A pressure-sensitive rubber edge protects people at the front of a driverless tractor. This part carries it ahead of the bumper. Distances are outward from the body's skin, which is 375 mm wide in front and has a 174 mm cheek on each side, 29 degrees from the vehicle's length. Heights count from the bumper rails' underside.

- The rails reach 52 mm out. They have M6 threads 34 mm out: two in front, 120 mm either side of centre, and one per cheek, 130 mm from its rear end.
- On each cheek an angle bracket, 52 mm wide with its middle 72 mm from the cheek's rear end, is welded on top of this part and screwed to the rail's outer face.
- The base plate ends 20 mm out and reaches 12.7 mm down. Go no lower.
- The rubber edge sits in three channels, 20 mm high, with backs 73 mm out and centres 4 mm down. Their 4.5 mm holes are 90 mm apart: five in front, about the centre, and three per cheek, the middle one 106 mm from its rear end.
- Someone may step on the rubber's tip, 113 mm out: 800 N.
- 120 a year.

One flat band round all three sides keeps the channels in line, so I laser-cut it in one piece from 7.9 mm S235. It runs from 23 to 73 mm outside the skin. That leaves 3 mm to the base plate and puts its outer edge exactly at the channels' backs.

The thickness comes from that edge. Eleven M4 holes, 12 mm deep, are tapped into it, and each has about 2 mm of steel above and below. The plate stays above the base plate's underside.

Four 6.6 mm holes take the screws into the rails. A foot at the rubber's tip acts 79 mm beyond these screws: 800 × 0.079 = 63 N m. Spread over 100 mm of plate, less a screw hole, this gives 64 MPa. At a cheek's rear end, though, the foot is 130 mm from the nearest screw. On that screw alone the 50 mm band, less the screw hole, would bear 800 × 0.13 = 104 N m, or 228 MPa, and twist besides, while S235 yields at 235. So the welded brackets must hold it there. From their near edge the full band overhangs by only 46 mm: 800 × 0.046 = 37 N m, or 70 MPa. The foot also twists it, 65 mm outside its middle: 800 × 0.065 = 52 N m, or 55 MPa in shear. Together that is about 120 MPa, half the yield. The flat faces' edges are broken by 0.3 mm, as hands and shoes meet them.

CAD program (FreeCAD, mm):

```python
"""Lip plate, drawn from its underside: its top, at z = 7.94, lies against the rails' underside. X runs across the vehicle, and the nose points to -Y."""

import math
import FreeCAD as App
import Part
from FreeCAD import Vector

X, Y, Z = Vector(1, 0, 0), Vector(0, 1, 0), Vector(0, 0, 1)
SIDES = (-1, 1)  # right, left


def sin(degrees):
    return math.sin(math.radians(degrees))


def cos(degrees):
    return math.cos(math.radians(degrees))


def tan(degrees):
    return math.tan(math.radians(degrees))


SLAB = 7.94
EDGE_BREAK = 0.3  # milled or brushed onto the cut edges
CLEAR = {3: 3.4, 4: 4.5, 5: 5.5, 6: 6.6, 8: 9, 10: 11, 12: 13.5}  # ISO 273, medium
BODY_X = 272
CHEEK_Y, NOSE_Y, CHEEK_ANGLE = -28, -180, 29
NOSE_X = BODY_X - (CHEEK_Y - NOSE_Y) * tan(CHEEK_ANGLE)
FLOOR_Z = 57  # top of the base plate
BASE_OUT = 20
LIP_SCREW_OUT = 34
LIP_OUT = 73
LIP_START = -5
FRONT_EDGE_RAIL, CORNER_EDGE_RAIL, EDGE_SCREW_PITCH = (460, 5), (220, 3), 90  # length and screws
EDGE_Z = FLOOR_Z - SLAB / 2
LIP_SCREW_X, LIP_SCREW_S = 120, 130


def flipped(points):
    return [(-x, *rest) for x, *rest in points]


def whole(half):
    """An outline from its half on +X."""
    return [*half, *flipped(half)[::-1]]


def cheek(along, z, out=0, side=1):
    return (side * (BODY_X - along * sin(CHEEK_ANGLE) + out * cos(CHEEK_ANGLE)), CHEEK_Y - along * cos(CHEEK_ANGLE) - out * sin(CHEEK_ANGLE), z)


def cheek_normal(side):
    return Vector(side * cos(CHEEK_ANGLE), -sin(CHEEK_ANGLE), 0)


def nose_plan(out):
    """The two corners of the nose's plan on +X, this far outside the skin."""
    return [(BODY_X + out, CHEEK_Y - out * tan(CHEEK_ANGLE / 2)), (NOSE_X + out * tan(45 - CHEEK_ANGLE / 2), NOSE_Y - out)]


def lip_line(out):
    return whole([cheek(LIP_START, 0, out)[:2], nose_plan(out)[1]])


def lip_band(inner, outer):
    return [*lip_line(inner), *lip_line(outer)[::-1]]


LIP_SCREWS = [(s * LIP_SCREW_X, NOSE_Y - LIP_SCREW_OUT) for s in SIDES] + [cheek(LIP_SCREW_S, 0, LIP_SCREW_OUT, s)[:2] for s in SIDES]
# each rail: its middle, the face's normal and the direction along it
CORNER_EDGE_RAILS = [(Vector(*cheek(LIP_START + 1 + CORNER_EDGE_RAIL[0] / 2, EDGE_Z, LIP_OUT, s)), cheek_normal(s), Z.cross(cheek_normal(s))) for s in SIDES]
FRONT_EDGE = (Vector(0, NOSE_Y - LIP_OUT, EDGE_Z), Y * -1, X)
EDGE_SCREWS = []
for (middle, normal, along), (_, count) in ((FRONT_EDGE, FRONT_EDGE_RAIL), *[(rail, CORNER_EDGE_RAIL) for rail in CORNER_EDGE_RAILS]):
    for k in range(count):
        EDGE_SCREWS.append((middle + along * (EDGE_SCREW_PITCH * (k - (count - 1) / 2)), normal))

outline = [Vector(x, y, 0) for x, y in lip_band(BASE_OUT + 3, LIP_OUT)]
lip = Part.Face(Part.makePolygon(outline + outline[:1])).extrude(Z * SLAB)

# Chamfers all round the broad faces. Round holes stay sharp.
rims = [e for e in lip.Edges if abs(e.Vertexes[0].Z - e.Vertexes[-1].Z) < 1e-6]
lip = lip.makeChamfer(EDGE_BREAK, rims)

holes = [Part.makeCylinder(CLEAR[6] / 2, SLAB + 2, Vector(x, y, -1)) for x, y in LIP_SCREWS]
for point, normal in EDGE_SCREWS:
    holes.append(Part.makeCylinder(2, 12, point + Z * (SLAB - FLOOR_Z), normal * -1))  # M4

result = lip.cut(holes)
Part.show(result)
```
